- Job: cross bar in the base of a tilting therapy bed; it takes the thrust of the tilt actuator. 150 a year, indoors.
- Datum: middle of the actuator's lower pin. x runs across, y to the rear, z up.
- Two rails: inner faces at x = ±155. M8 screws come through each at y = 27 and 67, z = 0, and reach 13 mm past the face.
- Four steel lugs, 6 mm thick, at x = ±16 and ±43, hold the pin. They are welded to a front face at y = 17 and a top face at z = 12.5.
- A sheet-metal wall stands behind, at y = 78.
- Five cable clamps hang underneath at x = −53, −17, 19, 55 and 91, y = 47, on M4 screws.
- Load: 6,000 N at the middle and 400 N at x = ±75, all pressing down and rearward, 31° from vertical.

The bar is a short beam with a load in front of it, so it must resist bending and twist. Flat bar of S235, 60 × 25 mm, sawn to 310 mm, needs only tapped holes and takes the lug welds.

Bending at the middle is 3,400 × 0.155 − 3,000 × 0.016 − 400 × 0.075 = 449 N m. Split into its vertical and level parts, that gives about 80 MPa at the clamp holes, a third of yield.

The load's vertical part, 5,850 N, acts 47 mm ahead of the bar's middle and twists it with 275 N m. The 60 mm width leaves room for two M8 threads 40 mm apart in each end, which take the twist with about 3.4 kN each. The load itself adds to this at the front two, which carry about 5 kN each, or 150 MPa in shear; M8 holds that. These threads are 22 mm deep, so the screws can't bottom.

The clamps' M4 holes are 10 mm deep from below. The bar is powder-coated after the lugs are welded on.

The part in build123d (millimetres):

```python
"""Strut bar. Carries the tilt actuator and the gas springs. Drawn from the bar's middle, 47 behind the pin: Z runs across, X to the rear, Y up."""

from build123d import *

TUBE = 40
RAIL_X = 175
RAIL_IN = RAIL_X - TUBE / 2
CLAMP_LOOP = (17, 11)
GROMMETS_X = (-36, 0, 36, 72, 108)
BAR_W = 60
BAR_H = 25
BAR_SCREW_PITCH = 40
Y = Vector(0, 1, 0)
Z = Vector(0, 0, 1)
UP = (Align.CENTER, Align.CENTER, Align.MIN)


def drill(d, depth, along, *mouths):
    """Holes from each mouth, along a direction."""
    with Locations(*[Plane(origin=m, z_dir=along) for m in mouths]):
        Cylinder(d / 2, depth, align=UP, mode=Mode.SUBTRACT)


with BuildPart() as piece:
    Box(BAR_W, BAR_H, 2 * RAIL_IN)
    for end in (-1, 1):
        drill(8, 22, -end * Z, *[(s * BAR_SCREW_PITCH / 2, 0, end * RAIL_IN) for s in (-1, 1)])
    drill(4, 10, Y, *[(0, -BAR_H / 2, x - CLAMP_LOOP[0]) for x in GROMMETS_X])  # for the cable clamps

result = piece.part
```
